- Housing of a robot's head; it nods 60 degrees each way on a servo.
- Datum: the nodding axis, along x; y backward, z up.
- Servo: horns facing outward at x = ±20, each 19 mm across with four M2.5 threads on a 13 mm circle. The servo's rounded upper corners reach 14.2 mm from the axis. The neck below ends at z = -17.
- Depth camera: 90 x 25 x 25 mm with rounded ends, looking forward; two M3 threads 45 mm apart in its back, 3.8 deep, and a lead from its back, at mid-height and 34 mm from the middle toward +x.
- Status light: a 16 x 128 mm circuit board, long side along y, under a strip of 112 x 4 mm seen from above.
- One bundle of leads comes up behind the neck.
- A lid 3 mm thick closes the back.
- Servo torque 2 N m, peak 3, so keep it light.
- 20 a year.

I make a sleeve that is open at the back, so camera leads, light board and screws are all reached from there. Pocket, rails and lugs come out in one PA12 print, where a mould would need several slides for 20 pieces a year.

The length of 178 mm holds the camera with its 4.5 mm back wall, 17 mm for the lead to turn, the 128 mm board and the lid. Walls are 2.5 mm to spare the servo. The underside lies at z = 18, so it clears the servo's corners by 3.8 mm as it nods.

The camera's pocket has 0.4 mm of play all round. Its back wall lets an 8 mm screw with a 0.5 mm washer enter the thread by 3. Two lugs, 4.5 mm thick and 40.2 mm apart, slip over the horns; at 3 N m each of their eight screws takes 3 / (8 x 0.0065) = 58 N. The light board slides in on rails under the roof's slot. A 14 mm hole in the floor admits the leads.

The part in CadQuery (millimetres):

```python
"""Head shell. A sleeve that is open at the back: camera pocket, light slot with rails under it, and two lugs for the servo."""

import cadquery as cq

BOARD_T = 1.6
SERVO_SPAN = 20
HORN_PCD = 13
HEAD_W, HEAD_T, HEAD_R, HEAD_Y, HEAD_Z, HEAD_WALL = 150, 58, 22, (-82, 96), 47, 2.5
LUG_R, LUG_T = 13, 4.5
CAMERA, CAMERA_SCREWS = (90, 25, 25), 45  # the depth camera's two M3 holes
CAMERA_WALL = 4.5  # the screws go 3 into the camera
LIGHT, LIGHT_Y = (4, 112), 29
LIGHT_BOARD = (16, 128)
LIGHT_BOARD_BELOW = 8
LID_T, LID_SCREWS = 3, [(x, z) for x in (-63, 63) for z in (-19, 19)]
HEAD_CABLE_AT = (10, 45)
CABLE_HOLE = 14
CLEARANCE = {2: 2.4, 2.5: 2.9, 3: 3.4, 4: 4.5, 5: 5.5, 6: 6.6, 8: 9}
UP = (True, True, False)

(front, back), top, bottom = HEAD_Y, HEAD_Z + HEAD_T / 2, HEAD_Z - HEAD_T / 2


def head_block(inset, y):
    return (
        cq.Workplane(origin=(0, y, HEAD_Z))
        .box(HEAD_W - 2 * inset, back - front, HEAD_T - 2 * inset, centered=(True, False, True))
        .edges("|Y")
        .fillet(HEAD_R - inset)
    )


def upright(y):
    """A workplane across the head at y, centred on the head. Extrude by a negative amount to go back."""
    return cq.Workplane("XZ", origin=(0, y, HEAD_Z))


def camera_slot(grow, depth):
    return upright(front).slot2D(CAMERA[0] + 2 * grow, CAMERA[2] + 2 * grow).extrude(-depth)


def light_board(dy, dz):
    y = back - LID_T - 0.3 - LIGHT_BOARD[1] / 2
    return cq.Workplane(origin=(0, y + dy, top - LIGHT_BOARD_BELOW + dz))


shell = head_block(0, front).faces("<Y").edges().fillet(1.5)
shell = shell.cut(head_block(HEAD_WALL, front + HEAD_WALL))

# camera pocket
shell = shell.union(camera_slot(HEAD_WALL + 0.4, CAMERA[1] + CAMERA_WALL))
shell = shell.cut(camera_slot(0.4, CAMERA[1]))

# posts for the lid screws
shell = shell.union(upright(back - LID_T - 14).pushPoints(LID_SCREWS).circle(5).extrude(-14))

# rails for the light board
shell = (
    shell
    .union(light_board(-1, -2).box(LIGHT_BOARD[0] + 5, LIGHT_BOARD[1] + 2, LIGHT_BOARD_BELOW + 0.5, centered=UP))
    .cut(light_board(1, -0.1).box(LIGHT_BOARD[0] + 0.4, LIGHT_BOARD[1] + 2.4, BOARD_T + 0.3, centered=UP))
    .cut(light_board(1, -2).box(LIGHT_BOARD[0] - 3, LIGHT_BOARD[1] + 2.4, LIGHT_BOARD_BELOW + 2 - HEAD_WALL, centered=UP))
)

# light slot
shell = shell.cut(
    cq.Workplane(origin=(0, LIGHT_Y, top)).slot2D(LIGHT[1] + 0.2, LIGHT[0] + 0.2, 90).extrude(-HEAD_WALL)
)

# servo lugs, with the holes for the horn screws
for side in (-1, 1):
    lug = (
        cq.Workplane("YZ", origin=(side * (SERVO_SPAN + 0.1), 0, 0))
        .moveTo(-LUG_R, 0)
        .threePointArc((0, -LUG_R), (LUG_R, 0))
        .lineTo(LUG_R + 5, bottom + 1)
        .lineTo(-LUG_R - 5, bottom + 1)
        .close()
        .polarArray(HORN_PCD / 2, 45, 360, 4)
        .circle(CLEARANCE[2.5] / 2)
        .extrude(side * LUG_T)
    )
    shell = shell.union(lug)

# camera screws and cable
camera_back = upright(front + CAMERA[1] - 0.5)
shell = shell.cut(
    camera_back.pushPoints([(-CAMERA_SCREWS / 2, 0), (CAMERA_SCREWS / 2, 0)])
    .circle(CLEARANCE[3] / 2)
    .extrude(-CAMERA_WALL - 1)
)
shell = shell.cut(
    upright(front + CAMERA[1] - 0.5).center(34, 0).circle(CABLE_HOLE / 2).extrude(-CAMERA_WALL - 1)
)

# lid screws
shell = shell.cut(upright(back - LID_T).pushPoints(LID_SCREWS).circle(2.3 / 2).extrude(10))

# head cable
shell = shell.cut(
    cq.Workplane(origin=(*HEAD_CABLE_AT, bottom - 0.5)).circle(CABLE_HOLE / 2).extrude(HEAD_WALL + 1)
)

result = shell
```
